- Carries a motor's encoder board, whose angle chip must sit on the shaft's axis, 1 mm from a turning magnet.
- Datum: rear face of the rear bracket and the motor axis, z rearward.
- Bracket: a turned pilot, 34 mm across and 1.5 mm high; two M3 threads at (0, ±22.3).
- Board: underside at z 12.4, held by three 2.2 mm tapping screws at radius 20, at 60°, 180° and 300°. They reach 7.9 mm below the board.
- The magnet and its hub, 15 mm across, turn in the middle up to z 10.2.
- Room: 52.4 mm diameter up to z 5, and 47.9 mm from there past the board, where the cover's scallops come in.
- Near 100 °C at the bracket, with the motor's vibration. No adjusting at assembly. 30,000 a year.

The chip's place must follow from the parts alone, so the holder centres on the turned pilot. Its 34.15 mm bore leaves 0.075 mm a side, and the two screws only hold it down.

Glass-filled PBT keeps its shape in the heat and takes tapping screws directly, so one moulding needs no inserts. The base is a ring 2 mm thick and 45 mm across. Two ears, 12 mm wide, reach out to radius 25.8 for the M3 screws, within the room.

Three posts, 5 mm across at the top, carry the board at 12.4 mm. Alone they would be slender. A 1.4 mm wall round the hub rises to 9.5 mm and merges with them, which braces them against vibration.

The pilot holes taper from 1.84 to 1.6 mm and are 11 mm deep, so the screws cannot bottom.

The model, in CadQuery:

```python
"""Encoder holder. A ring on the rear bracket's pilot, with a shroud round the magnet and three posts for the board."""

import math
import cadquery as cq

SIDE = 60
FRONT_L = 10.5
FRAME_L = 77.5
REAR_T = 5.6
FRAME_END = -FRONT_L - FRAME_L
REAR_FACE = FRAME_END - REAR_T
ROOT_R = 0.4
PILOT_D = 34
HOLDER_POINTS = [(0, 22.3), (0, -22.3)]
HOLDER_D, HOLDER_BASE, HOLDER_HOLE, SHROUD_T, SHROUD_H, EAR_W, EAR_REACH = 45, 2, 3.2, 1.4, 9.5, 12, 25.8
BOARD_POSTS = [(20 * math.cos(math.radians(a)), 20 * math.sin(math.radians(a))) for a in (60, 180, 300)]
BOARD_POST_D = 5
BOARD_PILOT = 1.8
BOARD_Z = -106

bore, high = PILOT_D + 0.15, REAR_FACE - BOARD_Z


def cones(points, z, bottom_r, top_r, height):
    cone = cq.Solid.makeCone(bottom_r, top_r, height)
    return cq.Workplane("XY", origin=(0, 0, z)).pushPoints(points).eachpoint(lambda loc: cone.moved(loc), True).translate((0, 0, z))if False else cq.Workplane(
        "XY"
    ).newObject([cone.moved(cq.Location(cq.Vector(x, y, z))) for x, y in points])


base = (
    cq.Sketch()
    .circle(HOLDER_D / 2)
    .rect(EAR_W, SIDE)
    .circle(EAR_REACH, mode="i")
    .clean()
    .reset()
    .vertices(cq.selectors.BoxSelector((-EAR_W / 2 - 0.01, -SIDE, -1), (EAR_W / 2 + 0.01, SIDE, 1)))
    .fillet(1)
    .reset()
    .push(BOARD_POSTS)
    .circle(BOARD_POST_D / 2 + 0.8)
    .clean()
    .reset()
)
holder = (
    cq.Workplane("XY")
    .placeSketch(base)
    .extrude(HOLDER_BASE, taper=1)
    .union(cones([(0, 0)], HOLDER_BASE, bore / 2 + SHROUD_T + 0.2, bore / 2 + SHROUD_T, SHROUD_H - HOLDER_BASE))
    .union(cones(BOARD_POSTS, HOLDER_BASE, BOARD_POST_D / 2 + 0.15, BOARD_POST_D / 2, high - HOLDER_BASE))
)
root = holder.faces("|Z").faces(">Z[1]").val().innerWires()[0]
holder = (
    holder.newObject(root.Edges())
    .fillet(ROOT_R)
    .cut(cones([(0, 0)], 0, bore / 2, bore / 2 + 0.1, SHROUD_H))
    .cut(cones(BOARD_POSTS, 1.4, BOARD_PILOT / 2 - 0.1, BOARD_PILOT / 2 + 0.02, high - 1.4))
    .cut(cq.Workplane("XY").pushPoints(HOLDER_POINTS).circle(HOLDER_HOLE / 2).extrude(HOLDER_BASE))
)

result = holder
```
